Each finger of a robot hand bends at two joints, and this link lies between them. One shape serves fingers and thumbs: ten a robot, 1,500 a year.

- Datum: the near joint's axis, along y; the tip lies toward -z, the palm side toward -x.
- The next joint's axis is parallel, at z = -42 mm.
- Near actuator: 12 mm wide, round nose of 6.5 mm radius about the axis. Its output, 12.4 mm long, has a 5 mm square through hole that turns this link, from 40° backward to 110° toward the palm, at up to 1.3 N m.
- Next actuator: the same, 13 mm deep, carried by this link with its body reaching 27.5 mm up from its axis. It has an M2 thread toward +x, 14 mm above that axis.
- The following link has a round end of 8.5 mm radius.
- Fingers stand 20.5 mm apart.
- A flat cap covers the back at x = 8.5 mm.
- A thin lead passes from one actuator to the next.

The link is a fork at one end and a socket at the other, with a lead channel between: undercuts that suit sintered PA12. It is 19 mm wide, which leaves 1.5 mm between fingers.

The fork's slot is 12.9 mm wide. Toward the palm its floor slopes down by about 20°, which is what 110° of bend needs beyond a right angle.

A square steel key, 5 × 5 × 18 mm, passes through the output and into both 3 mm cheeks. Their holes are 5.2 mm square, and the key is bonded into them with a gap-filling adhesive: this keeps it from sliding out, and fills the play, without which only its corners would bear. The key bears on 2.55 mm of each cheek. At peak torque the pressure at its edges is about 3 × 650 / (5² × 2.55) = 31 MPa, under PA12's yield of roughly 45 MPa, but this is the weakest place.

The next actuator slides into a 12.5 mm wide pocket and is held by one countersunk M2 screw, flush under the cap. The lower end stays about 0.5 mm clear of the following link at its full 110° of bend, and more before that.

The part in FreeCAD (millimetres):

```python
"""Phalanx."""

import math
import FreeCAD as App
import Part
from FreeCAD import Vector

X = Vector(1, 0, 0)

FINGER_W = 19
FINGER_R = 8.5
PHALANX = 42
SERVO_W = 12
SERVO_R = 6.5
SERVO_BACK = 27.5
SERVO_HOLES = (14, 22)
KEY = 5
KEY_WAY, SOCKET_PLAY = 0.1, 0.25  # on each side, in the sintered pieces


def block(x0, x1, y0, y1, z0, z1):
    return Part.makeBox(x1 - x0, y1 - y0, z1 - z0, Vector(x0, y0, z0))


def key_way(grow=0, half=12):
    return block(-KEY / 2 - grow, KEY / 2 + grow, -half, half, -KEY / 2 - grow, KEY / 2 + grow)


def fork():
    """The slot for the actuator that carries a phalanx, and its key way."""
    gap = SERVO_W / 2 + 0.45
    corners = ((12, 12), (12, -7.5), (0, -7.5), (-12, -12), (-12, 12), (12, 12))
    profile = Part.makePolygon([Vector(x, -gap, z) for x, z in corners])
    return [Part.Face(profile).extrude(Vector(0, 2 * gap, 0)), key_way(KEY_WAY)]


def socket(z):
    """The pocket for the actuator of the next joint, with its countersunk screw."""
    w = SERVO_W / 2 + SOCKET_PLAY
    screw_z = z + SERVO_HOLES[0]
    return [
        block(-SERVO_R - 2 * SOCKET_PLAY, SERVO_R, -w, w, z, z + SERVO_BACK + 2 * SOCKET_PLAY),
        Part.makeCylinder(1.2, 3, Vector(FINGER_R - 3, 0, screw_z), X),
        Part.makeCone(1.2, 2.2, 1, Vector(FINGER_R - 1, 0, screw_z), X),
    ]


def finger_blank(corners, root_r, round_by=3):
    """A finger's side view, with its long edges rounded."""
    half = FINGER_W / 2
    c = FINGER_R - root_r  # centres of the root's two arcs
    m = c + root_r * math.sqrt(0.5)

    def at(x, z):
        return Vector(x, -half, z)

    points = [at(FINGER_R, c), *(at(x, z) for x, z in corners), at(-FINGER_R, c)]
    edges = [Part.LineSegment(a, b).toShape() for a, b in zip(points, points[1:])]
    edges += [
        Part.Arc(at(-FINGER_R, c), at(-m, m), at(-c, FINGER_R)).toShape(),
        Part.LineSegment(at(-c, FINGER_R), at(c, FINGER_R)).toShape(),
        Part.Arc(at(c, FINGER_R), at(m, m), at(FINGER_R, c)).toShape(),
    ]
    side = Part.Face(Part.Wire(edges)).extrude(Vector(0, FINGER_W, 0))

    bar = block(-FINGER_R - 0.01, FINGER_R + 0.01, -half, half, -60, 20)
    long_edges = [e for e in bar.Edges if e.BoundBox.ZLength > 79]
    return side.common(bar.makeFillet(round_by, long_edges))


LEAD_WAY = (-6, -2, -1.5, 1.5, -16, -7)

phalanx = finger_blank(
    ((FINGER_R, 9.3 - PHALANX), (0, 9.6 - PHALANX), (-FINGER_R, 12.8 - PHALANX)),
    FINGER_R - 0.1,
)
for tool in (*fork(), *socket(-PHALANX), block(*LEAD_WAY)):
    phalanx = phalanx.cut(tool)

result = phalanx.removeSplitter()
Part.show(result)
```
